In our slitter a rubber roller is pressed on the film by two arms. This shaft joins the arms, so that both ends of the roller press alike. It swings through 30°.

Distances are from the machine's middle, the same on both sides:

- Arms: 25 mm thick, inner faces at 715, bore 40, keyway 12 wide. Each is slit, and clamped on the shaft by two M8 screws.
- Stubs that carry the shaft: spigots of 23.98 mm, 45 long, each held by an 8 mm cross pin at 750.
- Flanges of the stubs' bushes: faces at 761.

The arms' keyways stand at 90° to the arm. The pins point along the cylinder levers, 58.5° from the arm on the other side.

A cylinder turns each stub with up to 1178 N on an 80 mm lever. If one fails, the other must still move both arms. The shaft has to go in and out between the finished side plates. 40 a year.

The shaft is turned from C45 bar, ground and hard chromed. It is 1521 mm long, 0.5 mm short of the bush flange at each end, so it lifts in and out of the finished frame once the stubs are drawn.

Between the arms it is 45 mm thick, for stiffness. With one cylinder dead, half of 1178 × 0.080 = 94 N m crosses the shaft. Over 1430 mm, 47 N m twists it by 0.0021 rad, or 0.23 mm at the end of a 112 mm arm. At 40 mm it would be 0.37 mm.

The ends step down to 39.95 mm, and the shoulders set the arms 1430 mm apart. Each end has a 24 mm socket, 47 mm deep, for a stub. The keyseats are 5 mm deep and leave 3 mm of metal over the sockets.

The pin holes are reamed to 7.98 mm, so the dowels stay tight. They begin 6 mm outside the arms' outer faces, clear of the hubs.

The part in FreeCAD (millimetres):

```python
"""Nip shaft."""

import math
import FreeCAD as App
import Part
from FreeCAD import Vector

SIDES = (-1, 1)
RUN = 0.05  # play of a running fit, off the shaft
KEYS = {40: (12, 8, 5, 3.3)}  # DIN 6885 by shaft: width, height, depth in shaft and hub

SHAFT_D = 40
ARM_X = 715
ARM_T = 25
JOURNAL_X = 760.5
PIVOT_KEY = 22  # length of the arms' keys
STUB_SPIGOT = (24, 45)
STUB_PIN_X = 750
NIP_SHAFT_D = 45
NIP_ANGLE = 253.5
NIP_KEY_TURN = -90
RING_PIN_HOLE = 7.98  # an undersize dowel reamer's, so that the pin is always tight
NIP_LEVER = 195


def turned(profile):
    """A closed profile of (diameter, z), revolved about z."""
    points = [Vector(d / 2, 0, z) for d, z in profile]
    face = Part.Face(Part.makePolygon(points + points[:1]))
    return face.revolve(Vector(0, 0, 0), Vector(0, 0, 1), 360)


def stepped(start, *steps, lead=1):
    """A shaft along z from start, by steps (diameter, up to z), with both ends chamfered."""
    profile, z = [], start
    for d, end in steps:
        profile, z = [*profile, (d, z), (d, end)], end
    first, last = steps[0][0], steps[-1][0]
    return turned([(0, start), (first - 2 * lead, start), (first, start + lead), *profile[1:-1], (last, z - lead), (last - 2 * lead, z), (0, z)])


def slot(x, middle, length, width):
    """A slot along z, on the plane across x."""
    r, half = width / 2, (length - width) / 2
    low, high = middle - half, middle + half
    a, b = Vector(x, -r, low), Vector(x, r, low)
    c, d = Vector(x, r, high), Vector(x, -r, high)
    edges = [
        Part.Arc(a, Vector(x, 0, low - r), b).toShape(),
        Part.LineSegment(b, c).toShape(),
        Part.Arc(c, Vector(x, 0, high + r), d).toShape(),
        Part.LineSegment(d, a).toShape(),
    ]
    return Part.Face(Part.Wire(edges))


def keyseat(d, middle, length, angle=0):
    """A key's seat, on the side of the shaft opposite to angle."""
    width, height, depth, _ = KEYS[d]
    seat = slot(d / 2 - depth, middle, length, width).extrude(Vector(height, 0, 0))
    return seat.rotated(Vector(0, 0, 0), Vector(0, 0, 1), angle + 180)


def stub_socket(s, angle):
    """The bore for a stub's spigot and the hole for its pin, at one end."""
    d, length = STUB_SPIGOT
    depth = length + 2
    bore = Part.makeCylinder(d / 2, depth, Vector(0, 0, s * JOURNAL_X), Vector(0, 0, -s))
    way = Vector(math.cos(math.radians(angle)), math.sin(math.radians(angle)), 0)
    pin = Part.makeCylinder(RING_PIN_HOLE / 2, 2 * SHAFT_D, Vector(0, 0, s * STUB_PIN_X) - way * SHAFT_D, way)
    return bore, pin


def make_nip_shaft():
    arm = SHAFT_D - RUN
    shaft = stepped(-JOURNAL_X, (arm, -ARM_X), (NIP_SHAFT_D, ARM_X), (arm, JOURNAL_X))
    for s in SIDES:
        for tool in stub_socket(s, NIP_LEVER):
            shaft = shaft.cut(tool)
        shaft = shaft.cut(keyseat(SHAFT_D, s * (ARM_X + ARM_T / 2), PIVOT_KEY, NIP_ANGLE + NIP_KEY_TURN))
    return shaft


result = make_nip_shaft()
Part.show(result)
```
